A rotary switch sits sunk in a robot's rear wall so that its knob doesn't get knocked. This part lines the recess. Depths are from the wall's outer face.

- The wall is 1.2 mm thick with a 62 mm round opening.
- A steel bracket, already welded behind the wall, has its face at 14 mm depth. Its legs are 71.6 mm apart, and the liner has to slide in sideways between bracket and wall.
- The switch's neck is 22 mm across. A panel nut, 25 mm across flats, seats at 11 mm depth and clamps liner and bracket together.
- The knob is 56 mm across and needs free room all round down to 10 mm depth.
- The bracket takes the switch's torque.
- Visible from outside, and wiped with disinfectant daily.
- 300 a year.

The gap between wall and bracket is 14 − 1.2 = 12.8 mm. I make the liner 12.5 mm high, so it slides in sideways with 0.3 mm of play and the nut then holds it.

A round cup in black acetal suits a lathe at 300 a year. It needs no paint and stands up to daily wiping with alcohol or quaternary ammonium. Chlorine bleach and peracetic acid attack acetal, so the cleaning instructions must rule them out. It is turned and drilled from the back, then held in soft jaws and bored.

The bore is 62 mm, level with the wall's opening, and leaves 3 mm round the knob. The outside is 67 mm: a 2.5 mm wall that backs the opening's edge and keeps over 2 mm to the bracket's legs. The floor is 3 mm thick, which puts the nut's seat at 11 mm. Its 22.5 mm hole clears the neck, since the bracket locates the switch.

CAD program (FreeCAD, mm):

```python
"""Button well."""

import FreeCAD as App
import Part
from FreeCAD import Vector

SKIN = 1.2
BUTTON_D = 22
WELL_D, WELL_BORE, WELL_DEPTH, WELL_FLOOR, WELL_PLAY = 67, 62, 11, 3, 0.3


def half_section(*corners):
    """The half section of a round piece, from (diameter, z)."""
    points = [Vector(d / 2, 0, z) for d, z in corners]
    return Part.Face(Part.makePolygon(points + points[:1]))


def make_button_well():
    """Lines the rotary switch's recess, behind the rear wall; the switch's nut sits on z = 0, at 11 mm depth, and z points outward."""
    rim = WELL_DEPTH - SKIN - WELL_PLAY
    section = half_section((WELL_BORE, rim), (WELL_D, rim), (WELL_D, 1 - WELL_FLOOR), (WELL_D - 2, -WELL_FLOOR), (BUTTON_D + 0.5, -WELL_FLOOR), (BUTTON_D + 0.5, 0), (WELL_BORE, 0))
    return section.revolve(Vector(0, 0, 0), Vector(0, 0, 1), 360)


result = make_button_well()
Part.show(result)
```
